Please design the middle one of three deck covers in a row on an unmanned helicopter. It keeps dust and fingers off the autopilot and its plugs.

Datum: the floor under the mast, y aft, z up. The keel below is 56 mm wide, with its top edges at z 200. A cross bar at y −215 is flush with them and has M3 threads at x ±12.

The covers ahead and behind are 82 mm wide outside, from z 175 to z 203. The seams lie at y −272 and y −157, and the sides must stay in line there. A flat hatch, 70 × 72 mm, lies on top, centred on the bar and held by the same two screws. With it off, fingers must reach plugs ahead of the bar and behind it.

Loads are rotor wash and a hand's pressure. We build 40 a year.

This is a light channel with openings and overlapping tabs, so I sinter it from PA12. The wall is 1.5 mm. A ledge turned inward at each foot stiffens the open edge and stops 2.7 mm short of the keel.

The cover is 114.4 mm long, which leaves 0.3 mm to each seam line. An 8 mm wide rib under the roof rests on the bar and the keel's edges. The two screws pass through it, so they clamp solid material and can't pull the roof down.

Two openings, 44 × 22 mm, lie on either side of the rib for the plugs. The hatch laps them by 6 mm at its ends and 13 mm at its sides.

At each lower corner a tab runs past the seam, by 4 mm aft and 11 mm forward. It hooks under and outside the next cover's foot with 0.4 mm of play, and so keeps that foot from standing out.

That alone doesn't hold the foot from inside: a hand on the next cover would push its side in by 2.7 mm, until its ledge, which is like this one's, meets the keel. So the part of each tab past the seam runs on inward under that ledge and ends in a lip inside the ledge's edge, from 28.6 to 30.3 mm off the centre line and up to z 178. That leaves 0.4 mm of play to the ledge and 0.6 mm to the keel. A side that is pushed in meets the lip after 0.4 mm, and the keel backs the lip if it bends.

CAD program (FreeCAD, mm):

```python
"""Middle cover."""

import FreeCAD as App
import Part
from FreeCAD import Vector

CLEAR = {2: 2.4, 2.5: 2.9, 3: 3.4, 4: 4.5, 5: 5.5}
PRINTED_PLAY = 0.4
SHEET = 2
FRAME_IN = 26
FRAME_OUT = FRAME_IN + SHEET
DECK_Z = 175
FRAME_TOP = 200
BAR, BAR_X = 8, 12
TOP_BARS = [(y, FRAME_TOP - BAR / 2) for y in (-108, -215, 120)]
DECK_HALF = 41
DECK_TOP = 203
COVER_WALL = 1.5
COVER_SEAMS = (-157, -272)
SEAM = 0.6
DIMPLE_Y, DIMPLE_Z = (133, -87, -125, -196, -233, -303, -342), (182, 189, 196)
SIDES = (-1, 1)


def mirrored(half):
    """A whole outline from the half of it that lies at positive u."""
    return [*half, *[(-u, v) for u, v in reversed(half) if u]]


def block(x0, x1, y0, y1, z0, z1):
    return Part.makeBox(abs(x1 - x0), abs(y1 - y0), abs(z1 - z0), Vector(min(x0, x1), min(y0, y1), min(z0, z1)))


def cover_section(top, half=DECK_HALF):
    """An open channel with a ledge at each foot."""
    wall, ledge = COVER_WALL, FRAME_OUT + 2.7
    return mirrored([(half - 2, top), (half, top - 2), (half, DECK_Z), (ledge, DECK_Z), (ledge, DECK_Z + wall), (half - wall, DECK_Z + wall),
                     (half - wall, top - 2.6), (half - 2.6, top - wall)][::-1])


def dimples(start, end):
    return [Part.makeCylinder(1.2, 1, Vector(side * DECK_HALF - 0.5, y, z), Vector(1, 0, 0))
            for side in SIDES for y in DIMPLE_Y if start < y < end for z in DIMPLE_Z]


def deck_cover(start, end, screw_y, seat_z):
    points = [Vector(x, start + SEAM / 2, z) for x, z in cover_section(DECK_TOP)]
    channel = Part.Face(Part.makePolygon(points + points[:1])).extrude(Vector(0, end - start - SEAM, 0))
    seat = block(-FRAME_OUT, FRAME_OUT, screw_y - 4, screw_y + 4, seat_z, DECK_TOP - 1)
    cuts = dimples(start, end)
    for side in SIDES:
        cuts.append(Part.makeCylinder(CLEAR[3] / 2, 10, Vector(side * BAR_X, screw_y, DECK_TOP), Vector(0, 0, -1)))
        window = block(-22, 22, screw_y + side * 8, screw_y + side * 30, DECK_TOP - 2, DECK_TOP + 1)
        corners = [e for e in window.Edges if e.BoundBox.ZLength > 1]
        cuts.append(window.makeFillet(4, corners))
    return channel.fuse(seat).cut(cuts)


def cover_tab(start, end):
    """The tab that laps the seam to the next cover."""
    blocks = []
    for side in SIDES:
        blocks.append(block(side * (DECK_HALF - 2), side * (DECK_HALF + 1.7), start, end, DECK_Z - 4.5, DECK_Z - PRINTED_PLAY))
        blocks.append(block(side * (DECK_HALF + PRINTED_PLAY), side * (DECK_HALF + 1.7), start, end, DECK_Z - 1, DECK_Z + 3))
    return blocks


def cover_lip(start, end):
    """Past the seam the tab runs on under the next cover's ledge, to a lip between that ledge and the keel."""
    inner, outer = FRAME_OUT + 0.6, FRAME_OUT + 2.7 - PRINTED_PLAY
    blocks = []
    for side in SIDES:
        blocks.append(block(side * inner, side * (DECK_HALF - 1), start, end, DECK_Z - 4.5, DECK_Z - PRINTED_PLAY))
        blocks.append(block(side * inner, side * outer, start, end, DECK_Z - 1, DECK_Z + 3))
    return blocks


aft, fore = COVER_SEAMS
part = deck_cover(fore, aft, TOP_BARS[1][0], FRAME_TOP)
tabs = []
for start, end, root in ((aft - 17, aft + 4, aft - 17), (fore - 11, fore + 11, fore + 1)):
    tabs += cover_tab(start, end)
    for side in SIDES:
        tabs.append(block(side * (DECK_HALF - 2), side * (DECK_HALF + 1.7), root, root + 10, DECK_Z - 1, DECK_Z + 1))
tabs += cover_lip(aft, aft + 4)
tabs += cover_lip(fore - 11, fore)

result = part.multiFuse(tabs).removeSplitter()
Part.show(result)
```
